A small camera looks straight up at labels carried past by a robot, and this block holds its ring light round the lens. With the camera's axis as datum, a post beside it has a flat top reaching from 24 to 10 mm behind the axis and 16 mm wide, with M3 threads 19 mm behind the axis and 4.2 mm to either side. The lens is 12 mm across and ends 5 mm above the post's top. The light is a ring of 24.9 mm outside, 14 inside and 4 thick, glued in place facing up. The parts bed around it leaves an opening 42 mm wide that ends 22 mm ahead of the axis, and the block shouldn't reach past it. It carries only the light's few grams. Production is 300 a year.

The light must sit concentric with the lens, while the only support is a post behind it. The block is therefore a short cantilever: 44 mm long, 38 wide and 10 thick, milled from 6061 bar. It ends 20 mm ahead of the axis, inside the bed's opening.

A recess 25 mm across and 4 deep takes the ring flush with the top, so nothing stands up in the path of a label. A 14 mm hole below it clears the 12 mm lens by 1 mm all round. The lens ends at half the block's height, below the light, so the LEDs don't shine straight into it.

The ring fills its recess and lies flat on the ledge round the hole. With a closed ledge its leads would have only the 1 mm gap beside the lens. A slot 3 mm wide is therefore milled right through the ledge, from the 14 mm hole to 11 mm ahead of the axis, which gives the leads 5 mm between the lens and the slot's end. The ring is glued in with its leads over the slot, so they go down to the camera and it still seats flush.

Two M3 screws stop the block from turning on the post. Their heads sink 3.5 mm, also flush. About 4 mm of metal remains between each head's recess and the light's. Corners have a 2 mm radius because hands work next to it.

The part in build123d (millimetres):

```python
"""Light block."""

import math
from build123d import *

STAND_X = (208, 222)
LABEL_CAMERA_X = 232
LIGHT_T, LIGHT_SCREWS = 10, [(213, -4.2), (213, 4.2)]
CLEAR = {2: 2.4, 2.5: 2.9, 3: 3.4, 4: 4.5, 5: 5.5, 6: 6.6}
COUNTERBORE = {3: 6.2, 4: 7.8, 5: 9.5, 6: 11}
Z = Vector(0, 0, 1)


def bend(before, p, after, radius):
    """Start, middle and end of the arc that rounds the corner p."""
    a, b = (before - p).normalized(), (after - p).normalized()
    half = math.radians(a.get_angle(b)) / 2
    return (p + a * radius / math.tan(half), p + (a + b).normalized() * (radius / math.sin(half) - radius), p + b * radius / math.tan(half)) if radius else (p,)


def linked(bends):
    """The arcs of these corners and the lines between them."""
    edges = []
    for last, this in zip(bends, bends[1:]):
        if (last[-1] - this[0]).length > 1e-6:
            edges.append(Edge.make_line(last[-1], this[0]))
        if len(this) == 3:
            edges.append(Edge.make_three_point_arc(*this))
    return Wire(edges)


def outline(*corners):
    """A closed sketch through (x, y), or (x, y, radius) where the corner is rounded."""
    points = [Vector(c[0], c[1]) for c in corners]
    bends = [bend(points[k - 1], points[k], points[(k + 1) % len(points)], c[2] if len(c) > 2 else 0) for k, c in enumerate(corners)]
    return Face(linked(bends[-1:] + bends))


def rect(x0, x1, y0, y1, r=0):
    return outline((x0, y0, r), (x1, y0, r), (x1, y1, r), (x0, y1, r))


def pad(sketch, z0, z1, on=Plane.XY, mode=Mode.ADD):
    """Extrudes one sketch, or several, from z0 to z1 above a plane."""
    faces = [face.moved(on.offset(z0).location) for face in (sketch if isinstance(sketch, list) else [sketch])]
    extrude(faces, amount=z1 - z0, dir=on.z_dir, mode=mode)


def facing(point, way, x=None):
    """A place whose z points that way."""
    return Plane(point, x_dir=x, z_dir=way).location


def sink(points, way, profile):
    """Cuts a round hole of this (radius, depth) profile into the face that looks that way."""
    tool = Solid.revolve(outline((0, 0), *[(r, -deep) for r, deep in profile], (0, -profile[-1][1]) if profile[-1][0] else (0, -profile[-1][1] / 2)).moved(Plane.XZ.location), 360, Axis.Z)
    add([tool.moved(facing(p, way)) for p in points], mode=Mode.SUBTRACT)


def counterbored(points, way, size, seat, depth):
    sink(points, way, [(COUNTERBORE[size] / 2, 0), (COUNTERBORE[size] / 2, seat), (CLEAR[size] / 2, seat), (CLEAR[size] / 2, depth)])


with BuildPart() as block:
    pad(rect(STAND_X[0] - LABEL_CAMERA_X, 20, -19, 19, 2), 0, LIGHT_T)
    sink([(0, 0, LIGHT_T)], Z, [(12.5, 0), (12.5, 4), (7, 4), (7, LIGHT_T)])
    pad(rect(0, 11, -1.5, 1.5, 1.5), 0, LIGHT_T, mode=Mode.SUBTRACT)  # the light's leads go down through the ledge
    counterbored([(x - LABEL_CAMERA_X, y, LIGHT_T) for x, y in LIGHT_SCREWS], Z, 3, 3.5, LIGHT_T)

result = block.part
```
